Small pointers on a wall instrument show temperature and humidity. Each is turned by a wound spiral through this piece. With heights from the bearing face it stands on:

- below that face, a plastic bearing of 1.2 mm bore, 2.2 mm deep;
- the spiral's inner turn, 2.44 mm inside, from 0.4 to 2.9 mm, to be joined for good;
- a bush in the dial of 1.2 mm bore, from 5.0 to 5.9 mm, with a 45 degree funnel behind it that opens to 2.6 mm at 4.3 mm;
- the pointer's hub, from 6.4 to 8.4 mm, with a bore that narrows by 1 in 10 from 0.96 mm. It is pushed on by hand, with about 5 N, at the right reading, and nothing else locks it.

The torque is tiny, so friction counts. It hangs in room air, damp at times, with its axis level. Two go into each instrument, which makes 100,000 a year.

Low friction asks for thin journals, and the spiral asks for a thick seat. So the piece has a body 2.4 mm across and 4.3 mm long between 1 mm pins. The body fills the spiral's inner turn with 0.02 mm a side for solder. Its lower shoulder stands on the bearing face. Its upper one, bevelled by 0.3 mm, stops about 0.4 mm short of the bush's funnel, so the shaft can't be pinched or fall out.

The lower pin is 2.2 mm long. The upper one runs through the bush and then tapers by 1 in 10, from 1 mm to under 0.8 mm, and ends at 8.4 mm. At 6.4 mm it is still 0.975 mm thick, 0.015 mm more than the hub's mouth, so the hub stops about 0.15 mm further out, and the pin ends that much behind its front. The hub wedges there at any angle, and scatter in the diameters only changes its height a little.

All diameters must share one axis, so it is turned in one set-up. Free-cutting brass C360 suits that and takes solder. It is tumbled, then nickel plated against damp.

The model, in FreeCAD:

```python
"""Shaft."""

import FreeCAD as App
import Part
from FreeCAD import Vector

HAND_T = 0.3
DIAL_Z = 11.4
SMALL_HAND_Z = DIAL_Z + 2
PIN_D = 1
TAPER, TAPER_LEAD, HUB_BORE = 0.1, 0.25, 0.96  # hubs wedge on 1 in 10 tapers with about 5 N; scatter only shifts their height
CAP_H = 0.9
SMALL_HUB = (4.2, CAP_H, HAND_T, 0.8, HUB_BORE, 2, TAPER)
CARRIER_Z = 4
SHAFT_D = 2.4
SHAFT_BEVEL = 0.3
SHAFT_FOOT, SHAFT_BODY = 2.2, 4.3  # the body ends 0.45 short of the bush's funnel
SHAFT_Z = CARRIER_Z + SHAFT_FOOT
SHAFT_L, SHAFT_TAPER = SMALL_HAND_Z + HAND_T + CAP_H - SHAFT_Z, SMALL_HAND_Z - SMALL_HUB[3] - TAPER_LEAD - SHAFT_Z


def tapered_end(start, length):
    """The end of a spindle's profile, on which a hub wedges."""
    return [(PIN_D / 2, start), ((PIN_D - TAPER * (length - start)) / 2, length), (0, length)]


profile = [(0, -SHAFT_FOOT), (PIN_D / 2, -SHAFT_FOOT), *tapered_end(SHAFT_TAPER, SHAFT_L), (0, -SHAFT_FOOT)]
spindle = Part.Face(Part.makePolygon([Vector(r, 0, z) for r, z in profile])).revolve(
    Vector(0, 0, 0), Vector(0, 0, 1), 360
)

body = Part.makeCylinder(SHAFT_D / 2, SHAFT_BODY)
rims = [e for e in body.Edges if isinstance(e.Curve, Part.Circle)]
shaft = body.makeChamfer(SHAFT_BEVEL, rims).fuse(spindle)

result = shaft
Part.show(result)
```
